Eight inputs of a control card must be exchangeable by hand, so their optocouplers and resistors sit on a small circuit board that plugs onto the card; 300 such boards are needed a year. Measured from the card's centreline (x) and tab tips (y), seen from its solder side, four strips of 0.64 mm square pins at 2.54 pitch join the two: 8 pins at y 152.4, x -8.89 to 8.89; 9 at y 135.89, x -2.54 to 17.78; 16 at x 15.24, y 69.85 to 107.95; and 7 at x 25.4, y 115.57 to 130.81. The strips' bars are 2.4 mm wide and hold this board 7.14 mm above the card, everything must stay below 10.16 mm, a cable header's contacts begin at y 157.16, and unplugging takes about 40 N in all.

Height decides the thickness. Above the strips 10.16 - 7.14 = 3.02 mm is left. A 1.6 mm FR4 board with leads trimmed to 1.2 mm uses 2.8 mm of it. The components hang underneath, in the 7.14 mm gap.

The board is a plain rectangle of 43.9 x 87.6 mm, which is easy to rout from a panel after drilling, plating and etching. It covers all four strips. Its lower edge is 1.3 mm past the end of the 16-way bar, and its upper edge 1.3 mm past the 8-way bar. That upper edge, at y 154.94, stays 2.2 mm clear of the header's contacts.

There are 40 holes for the strips, each 1.0 mm: a 0.64 mm square pin measures 0.91 mm across its corners. The strips are soldered in these holes, so the 40 N of unplugging is shared by many joints, at about 1 N each.

With the strips' holes alone the board couldn't carry the optocouplers and resistors, so it has 64 more for their leads, at 0.8 mm for leads of about 0.5 mm. Each of the eight inputs has a four-pin optocoupler, a series resistor and a pull-up resistor: 4 + 2 + 2 = 8 holes. The inputs lie one above the other at 5.08 mm, beside the 16-way strip, and an optocoupler is about 4.6 mm long that way. Its two rows of pins are 7.62 mm apart. The series resistors lie to the left of the optocouplers and the pull-ups to the right of the strip, all with their leads 10.16 mm apart. The optocouplers are the tallest components, at under 5 mm, so more than 2.1 mm of the gap to the card stays free.

CAD program (build123d, mm):

```python
"""Middle module. Z points towards the card, so the components sit on the face at z = 1.6."""

from build123d import *

GRID = 2.54
CARD_W = 304.8
BOARD_T = 1.6
PIN_HOLE = 1.0
LEAD_HOLE = 0.8
MODULE_ROWS = (26.5, 61)
MODULE_COLS = {"Left": (17.3, 31.4), "Middle": (55.3, 72.6)}
STRIPS = {  # pins: column and row of pin 1, and whether the strip runs down or to the left from there
    "Left": {8: (28.5, 60, False), 9: (29, 53.5, False), 16: (28, 42.5, True)},
    "Middle": {8: (63.5, 60, False), 9: (67, 53.5, False), 16: (66, 42.5, True), 7: (70, 51.5, True)}}
INPUT_ROWS = [42.5 - 2 * k for k in range(8)]  # each input takes this grid row and the next one down
OPTO_COLS, SERIES_COLS, PULL_UP_COLS = (61, 64), (56, 60), (67, 71)


def spot(col, row):
    """A grid point as x from the card's centreline and y from its tab tips."""
    return col * GRID - CARD_W / 2, row * GRID


def strip_cells(count, col, row, down):
    return [(col, row - k) if down else (col - k, row) for k in range(count)]


def module_cells(name):
    return [cell for count, strip in STRIPS[name].items() for cell in strip_cells(count, *strip)]


def component_cells():
    """Grid points of the leads: a four-pin optocoupler and two resistors for each input."""
    optos = [(col, row - k) for row in INPUT_ROWS for col in OPTO_COLS for k in (0, 1)]
    resistors = [(col, row) for row in INPUT_ROWS for col in SERIES_COLS + PULL_UP_COLS]
    return optos + resistors


name = "Middle"

(left, bottom), (right, top) = map(spot, MODULE_COLS[name], MODULE_ROWS)
with BuildPart() as board:
    with Locations((left, bottom)):
        Box(right - left, top - bottom, BOARD_T, align=Align.MIN)
    with Locations(*[spot(*cell) for cell in module_cells(name)]):
        Hole(PIN_HOLE / 2)
    with Locations(*[spot(*cell) for cell in component_cells()]):
        Hole(LEAD_HOLE / 2)

result = board.part
```
